- One of two legs that join a drone's hull to its landing skids. It leans 10° outward.
- Datum: the skid's axis; distances run up the leg.
- Lower fitting: a 22.4 mm bore from 13 to 68 mm, with a 3.4 mm cross hole at 39 mm, square to the skid.
- Upper socket: a 22.2 mm bore from 338.7 to 402.7 mm, clamped by screws. Both bores have a floor.
- Worst landing: 474 N straight up through one leg.
- A touch on one skid end alone puts the aircraft's weight, 158 N, 227 mm from the leg along the skid.
- The skid must not turn on the leg.
- Gravel, spray, 0 to 40 °C. Every gram counts. 120 a year.

The two bores ask for a straight 22 mm round, and the load is mostly bending, so a thin tube suits. It is sawn from 7075, 389.7 mm long, to reach from floor to floor.

The wall is 0.8 mm. At the socket's mouth the lean gives a lever of 339 x sin 10° = 59 mm. 474 N there makes 28 N m, and over 272 mm³ that is 102 MPa, plus 9 MPa of compression. The touch on one skid end makes 36 N m, or 132 MPa. Both are well under the alloy's yield of about 500 MPa.

One 3.2 mm hole crosses both walls, 26 mm from the lower end, for a bolt that stops the skid from turning. It runs square to the skid, so for the skid-end load the holes lie on the neutral axis, where bending stress is least.

CAD program (FreeCAD, mm):

```python
"""Leg. z runs up the leg from its lower end, which stands 13 mm above the skid's axis; the skid runs along y."""

import FreeCAD as App
import Part
from FreeCAD import Vector
from math import cos, radians

SKID_Z = 14
SPLAY = 10
PLATE_T = 1.5
DECK_Z = 420
BELLY_Z = DECK_Z - PLATE_T
LEG_D = 22
GEAR_WALL = 0.8
SOCKET_FLOOR = -8
TEE_FLOOR = 13
TEE_BOLT_Z = 39
LEG_BOLT_HOLE = 3.2
LEG_L = (BELLY_Z - SKID_Z) / cos(radians(SPLAY)) + SOCKET_FLOOR - TEE_FLOOR

leg = Part.makeCylinder(LEG_D / 2, LEG_L)
bore = Part.makeCylinder(LEG_D / 2 - GEAR_WALL, LEG_L)
bolt_hole = Part.makeCylinder(
    LEG_BOLT_HOLE / 2,
    2 * LEG_D,
    Vector(-LEG_D, 0, TEE_BOLT_Z - TEE_FLOOR),
    Vector(1, 0, 0),
)

result = leg.cut(bore).cut(bolt_hole)
Part.show(result)
```
